The air that cools a haul truck's wheel motors and control cabinet, 340 m³/min, comes in through a dust separator above the deck and goes to a blower below it. This part leads it down.

Heights are from the top of the blower's inlet, an opening 300 x 600 mm outside. The deck, which carries the part, has its upper face at 1303 mm. The separator's socket is 304 x 604 mm inside; it slips 20 mm over the part's upper end, at 2865 mm. The separator weighs 70 kg and hangs on the part by four bolted pads. Blower and deck shake against each other and must not touch. Suction reaches 2 kPa, and the outside meets rain and washing. 150 a year.

The socket and the inlet call for the same outline, so a straight box of 300 x 600 mm will do, with no flanges or transitions. It is S355 with a 4 mm wall, 2860 mm long and square at both ends. Mills don't roll a hollow section of this size so thin, so it is folded from sheet as two channels, which are butt welded down the middle of both narrow walls. The seams are ground flush outside where the deck and the socket go round them. The corners have an inside radius of 2 mm, half the thickness, so the sheet must be the cold-forming grade S355MC; ordinary S355 may crack there.

Inside it measures 292 x 592 mm, or 0.173 m². The air, 5.67 m³/s, passes at 33 m/s. That is brisk, but the run is short and has no bends.

The wide wall decides the thickness. Under 2 kPa it bends with 0.002 x 600² / 12 = 60 N·mm per mm, which is 23 MPa at 4 mm. The wall is also thick enough to weld the separator's pads to, and to weld the duct to the deck.

The lower end stops 5 mm above the blower, so that the two can move. That gap needs a soft seal, or the blower will draw dusty air past the separator.

CAD program (CadQuery, mm):

```python
"""Air duct. Its lower end lies on z = 0, 5 above the top of the blower's inlet; AIR_DUCT_Z gives its ends' heights from the ground."""

import cadquery as cq


def corner_radius(wall):
    """Of a hollow section, outside."""
    return min(1.5 * wall, 55)


AIR_DUCT = (300, 600, 4)
AIR_DUCT_Z = (3260, 6120)
width, height, wall = AIR_DUCT
length = AIR_DUCT_Z[1] - AIR_DUCT_Z[0]

outside = (
    cq.Workplane("XY")
    .rect(width, height)
    .extrude(length)
    .edges("|Z")
    .fillet(corner_radius(wall))
)
inside = (
    cq.Workplane("XY")
    .rect(width - 2 * wall, height - 2 * wall)
    .extrude(length)
    .edges("|Z")
    .fillet(corner_radius(wall) - wall)
)

result = outside.cut(inside)
```
